- Carries one end of a swinging lift shaft in a rack carrier.
- Datum: the inner face of a 10 mm steel side plate with a reamed 20 mm hole. The plate may be tapped round the hole.
- A dry flanged bush in the lift shaft's end begins 0.5 mm inside that face. It has a 20 mm bore and is 21.5 mm long.
- The lift shaft is lowered between two fixed side plates first; its supports must then go in from outside.
- Load: up to 8 kN across the axis, with a 44° swing. The support itself must not turn.
- Dusty, no grease, 2,000 a year.

Entry from outside asks for a plain pin with a flange that stays outside the plate. Its length adds up from the neighbours: 10 for the plate, 0.5 of gap and 21.5 of bush make 32 mm. The diameter is 19.96, for 0.04 mm of running play, and a 1 mm chamfer finds the bush.

The load's middle lies 11.25 mm inside the plate. The pin has 0.04 mm of play in the plate's hole too, so the flange may have to hold it alone, 10 mm farther out. The pin then bends with 8 kN × 21.25 mm = 170 N m at the flange. That is 218 MPa, a third of the 650 MPa at which quenched and tempered 42CrMo4 yields. But each lift loads the corner there anew, and a sharp one would start a crack, so it has a radius of 0.4 mm. Half of the 218 MPa swings about a mean; at this radius the corner raises those 109 MPa about 2.6 times, to 283 MPa. The steel bears some 450 MPa in reversed bending, half its tensile strength of 900, and the difference covers the turned surface and the mean load. The designer of the side plates is asked for a 0.5 mm chamfer on the outside of each hole, to clear the radius. The bush sees 8,000 / (20 × 21.5) = 19 MPa.

The flange is 56 mm across and 6 thick. Four countersunk M5 screws on a 42 mm circle hold it and keep it from turning. Pin and flange are turned from one bar, so there is no joint between them; the holes are drilled in a jig, and the part is blackened.

CAD program (CadQuery, mm):

```python
"""Stub shaft. z = 0 is the side plate's outer face, 10 mm outside the brief's datum; the pin points to -z, into the lift shaft."""

import cadquery as cq

PLATE_T = 10
PIN_D = 20
RUN = 0.04
BUSH_FLANGED_L = 21.5
PIN_FLANGE_D, PIN_FLANGE_T, PIN_CIRCLE = 56, 6, 42
PIN_CORNER_R = 0.4  # between pin and flange, against fatigue; a 0.5 chamfer on the plate's hole clears it
SIDE_PLAY = 0.5
CLEAR = {3: 3.4, 4: 4.5, 5: 5.5, 6: 6.6, 8: 9, 10: 11}

STUB_L = PLATE_T + SIDE_PLAY + BUSH_FLANGED_L


def flanged_pin_profile(length):
    r = (PIN_D - RUN) / 2
    return (
        cq.Workplane("XZ")
        .moveTo(0, -length)
        .lineTo(r - 1, -length)
        .lineTo(r, 1 - length)
        .lineTo(r, -PIN_CORNER_R)
        .tangentArcPoint((r + PIN_CORNER_R, 0), relative=False)
        .lineTo(PIN_FLANGE_D / 2, 0)
        .lineTo(PIN_FLANGE_D / 2, PIN_FLANGE_T)
        .lineTo(0, PIN_FLANGE_T)
        .close()
    )


def flanged_pin(length):
    d = 5
    return (
        flanged_pin_profile(length)
        .revolve(360, (0, 0, 0), (0, 1, 0))
        .faces(">Z")
        .workplane(origin=(0, 0, PIN_FLANGE_T))
        .polarArray(PIN_CIRCLE / 2, 45, 360, 4)
        .cskHole(CLEAR[d], 2 * 1.12 * d, 90)
    )


result = flanged_pin(STUB_L)
```
